Please design the front panel of a tabletop dye dispenser for children. They watch the works through it and reach in for their cup.

Datum: middle of the panel's lower edge, which stands on the case floor.
- The case is 360 mm wide. The lid lies 506 mm up.
- A drip tray, 123 mm wide and 25 mm high, slides out along the floor.
- A door 130 mm wide slides up behind the panel. Its rails start 62 mm either side of the middle.
- Two handle feet on the door, 19 mm across and at x = ±50.8, must stop against the panel 124 mm up. A child may pull up with 100 N.
- A rotary selector sits at x = 122, y = 134. It has an M9 bushing 6.5 mm long, a 2 mm nut and a 2.5 mm locating lug 10 mm above its centre.
- Its dial is 60 mm across with twelve positions, which need marks.

We build 100 a year.

The panel has to be clear and flat, and 100 a year does not repay a mould. It is laser cut from 3 mm acrylic, 360 x 506 mm.

The opening is a notch 124 mm wide and 124 mm high. It runs out through the lower edge, so the tray slides out flat along the floor. The door overlaps it by 3 mm at each side. The notch's top edge is the stop for the handle feet, which share the 100 N at 50 N each.

A 3 mm sheet leaves 3.5 mm of the selector's bushing in front, enough for its 2 mm nut. The bushing hole is 9.3 mm. A 3 mm hole above it takes the lug, so the switch cannot turn with the dial.

Twelve ticks are engraved 0.3 mm deep, from 32 to 37 mm radius. They begin 2 mm outside the dial, where it cannot hide them.

The model, in CadQuery:

```python
"""Front."""

import cadquery as cq

SHEET = 3  # thickness of all acrylic panels
CASE_W = 360
CASE_H = 512
PANEL_H = CASE_H - 2 * SHEET
OPEN_W, OPEN_H = 124, 124
DIAL_X = 122
DIAL_Z = 137
COLOURS, TICK_R, TICK_L, TICK_W, TICK_DEPTH = 12, 32, 5, 0.3, 0.3  # ticks round the dial
BUSHING_D = 9
LUG_D = 2.5
LUG_R = 10
SEAT_PLAY = 0.5

dial = (DIAL_X, DIAL_Z - SHEET)
opening = cq.Workplane("XY").box(OPEN_W, OPEN_H, SHEET, centered=(True, False, False))
ticks = (
    cq.Workplane("XY", origin=(*dial, SHEET))
    .polarArray(TICK_R + TICK_L / 2, 0, 360, COLOURS)
    .rect(TICK_L, TICK_W)
    .extrude(-TICK_DEPTH)
)
front = (
    cq.Workplane("XY")
    .moveTo(0, PANEL_H / 2)
    .rect(CASE_W, PANEL_H)
    .moveTo(*dial)
    .circle((BUSHING_D + 0.3) / 2)
    .moveTo(dial[0], dial[1] + LUG_R)
    .circle((LUG_D + SEAT_PLAY) / 2)
    .extrude(SHEET)
    .cut(opening)
    .cut(ticks)
)

result = front
```
